The front legs of a robot's payload deck are flat strips of 2 mm aluminium 5052, and too soft sideways. Design a stiffener for one leg.
- The leg is 18 mm wide between its front edge and a window, and about 83 mm long from its lower knee to the underside of the roof.
- The deck takes 100 N sideways at roof height, shared by four legs.
- A lidar looks out through the window, so nothing may stand in the window, and little may reach inward from the leg.
- The inner face of the leg is free but for an ear of the roof's front lip. The ear hangs 2.5 mm inside that face, from the roof down to 65 mm up the leg from the knee, and reaches as far as 13 mm behind the leg's front edge. The outer face is in view and stays flat.
- The deck is coated after the stiffener is in.
- Users reach under the deck with bare hands.
- Outdoors, in rain.
- Two per robot, 600 a year.

A strip 18 x 2 mm has a second moment of only 12 mm⁴ against sideways bending. Material set on edge gives the most for its weight, so the stiffener is a flat rib, 2 mm thick, standing 6 mm inward from the leg. Strip and rib together reach about 190 mm⁴, some sixteen times as much, and the lidar loses very little view.

The rib is 76 mm long. That covers nearly the whole leg and leaves a few millimetres free at knee and roof. The rib is welded on with its middle 15 mm behind the leg's front edge, where it passes the lip's ear by 1 mm and stays 2 mm short of the window.

It is laser-cut from the same 5052 as the leg, so the two weld together and take the same coat. The long edge against the leg is straight, for the weld. The two free corners are rounded to 3 mm for the hands that reach past them. The shape is symmetrical end to end, so one part serves both legs.

The part in OpenSCAD (millimetres):

```openscad
// Deck rib. Stands on edge inside a front leg of the deck; x = 0 is the welded edge.

$fn = 96;

SHEET = 2;
DECK_RIB = [6, 76];
CORNER = 3;

width = DECK_RIB[0];
length = DECK_RIB[1];

module outline() {
    hull() {
        translate([0, -length / 2])
            square([width - CORNER, length]);
        for (side = [-1, 1])
            translate([width - CORNER, side * (length / 2 - CORNER)])
                circle(r = CORNER);
    }
}

linear_extrude(height = SHEET, center = true)
    outline();
```
